Two ribs stiffen the column of a wafer elevator, one at each side; one part should serve both. The column's front plate is 184 × 15 mm with a 54 mm slot. A stall pulls with 530 − 75 = 455 N, 26.5 mm behind that plate's middle: 12 N m.

Measured up from the base (z) and back from the front plate (y), each rib meets:

- the front plate: M5 screws at z 28, 148, 268 and 388
- the base: M5 screws at y 14 and 42
- the top plate at z 423: M5 screw at y 34
- the rear cover: M3 screws at z 28, 218 and 408; moving parts reach y 44.5
- two standoffs on the outer face: M8 studs, 11 mm long, at y 41.5, z 307 and 387, carrying 0.8 kg 77 mm out
- sensor brackets on the outer face: M3 at y 19.5, z 330 and 338, and on the right also z 42 and 50.

Mass up to 0.8 kg each. We build 300 a year.

Depth is what stiffens the column. Two ribs 12 mm thick and 54 mm deep have 2 × 12 × 54³ / 12 = 315,000 mm⁴, against about 37,000 mm⁴ for the slotted plate (130 × 15³ / 12). The 54 mm also puts the rear cover 9.5 mm behind the moving parts.

Each rib is 6061-T6 flat bar with edges and ends milled square in one set-up, because the plate, base and top plate all pull up against them. It weighs about 0.74 kg; steel would be over 2 kg. It is anodised.

At 12 mm thick, an M5 thread in the edge keeps 3.5 mm of metal at each side, and the 11 mm standoff studs do not stick out inside the column.

The holes for standoffs and sensor brackets are tapped right through, so the same rib fits left or right. On the left the lower sensor pair stays empty.

The model, in FreeCAD:

```python
"""Column rib, drawn from the brief's datum.

The places listed below are the whole elevator's: z from the underside of its 12 mm base, y from 86 mm in front of the ribs, x from its middle.
column_rib_at brings them to the rib.
"""

import math
import FreeCAD as App
import Part
from FreeCAD import Vector

UP, DOWN, RIGHT, FRONT, BACK = Vector(0, 0, 1), Vector(0, 0, -1), Vector(1, 0, 0), Vector(0, -1, 0), Vector(0, 1, 0)
PITCH = {3: 0.5, 5: 0.8}
WASHER = {5: (10, 5.3, 1)}  # ISO 7089: outside, bore, thickness
stroke = 260
thin_sheet = 1
base_t = 12
column_y = 71
column_t = 15
column_top = 435
column_h, column_back = column_top - base_t, column_y + column_t
column_rib_x, column_rib_t, column_rib_d = 64, 12, 54
column_side, rear_y = column_rib_x + column_rib_t / 2, column_back + column_rib_d
top_plate_t = 12
column_screw_ys, column_screw_zs = (100, 128), range(40, 401, 120)
top_screw_y = 120
flag_z = 338
flag_h = 28
sensor_t = 7
sensor_hole_y = 11.5
beam_y = 94
home_z, bottom_z = flag_z + flag_h, flag_z - stroke
travel_beams = [home_z, bottom_z]  # upper limit, lower limit
ledge_screws = (12.5, 20.5)
bar_y = 127.5
standoff_zs = (319, 399)
standoff_m = 8
rear_cover_zs = (40, 230, 420)
column_rib_at = Vector(column_rib_x, column_back, base_t)

# Thread, length, grip under the head, way toward the heads, places on the tapped face
screws = {
    "Column screw": (5, 16, 6, DOWN, [Vector(column_rib_x, y, base_t) for y in column_screw_ys]),
    "Column rib screw": (5, 20, 9, FRONT, [Vector(column_rib_x, column_back, z) for z in column_screw_zs]),
    "Top plate screw": (5, 25, top_plate_t + WASHER[5][2], UP, [Vector(column_rib_x, top_screw_y, column_top)]),
    "Rear cover screw": (3, 6, thin_sheet, BACK, [Vector(column_rib_x, rear_y, z) for z in rear_cover_zs]),
}
sensor_bracket_m = 3
sensor_bracket_places = [Vector(column_side, beam_y + sensor_hole_y, z - sensor_t / 2 - drop)
                         for z in travel_beams for drop in ledge_screws]


def bore(place, way, diameter, z0, z1):
    """A cylinder between two heights along way, measured from place."""
    return Part.makeCylinder(diameter / 2, z1 - z0, place + way * z0, way)


def thread_depth(m, engaged):
    return math.ceil(engaged + 1.5 * PITCH[m])


def tap(place, way, m, engaged):
    """A blind tapped hole down from place, drilled three pitches past its thread."""
    depth = thread_depth(m, engaged)
    thread = bore(place, way, m, -depth, 0)
    drill = bore(place, way, round(m - PITCH[m], 1), -depth - 3 * PITCH[m], -depth)
    return thread.fuse(drill)


def make_column_rib():
    part = Part.makeBox(column_rib_t, column_rib_d, column_h, Vector(-column_rib_t / 2, 0, 0))
    holes = [bore(Vector(column_rib_t / 2, bar_y - column_back, z - base_t), RIGHT, standoff_m, -column_rib_t, 0)
             for z in standoff_zs]
    for m, length, grip, way, places in screws.values():
        holes += [tap(place - column_rib_at, way, m, length - grip) for place in places]
    holes += [bore(place - column_rib_at, RIGHT, sensor_bracket_m, -column_rib_t, 0) for place in sensor_bracket_places]
    return part.cut(holes)


result = make_column_rib()
Part.show(result)
```
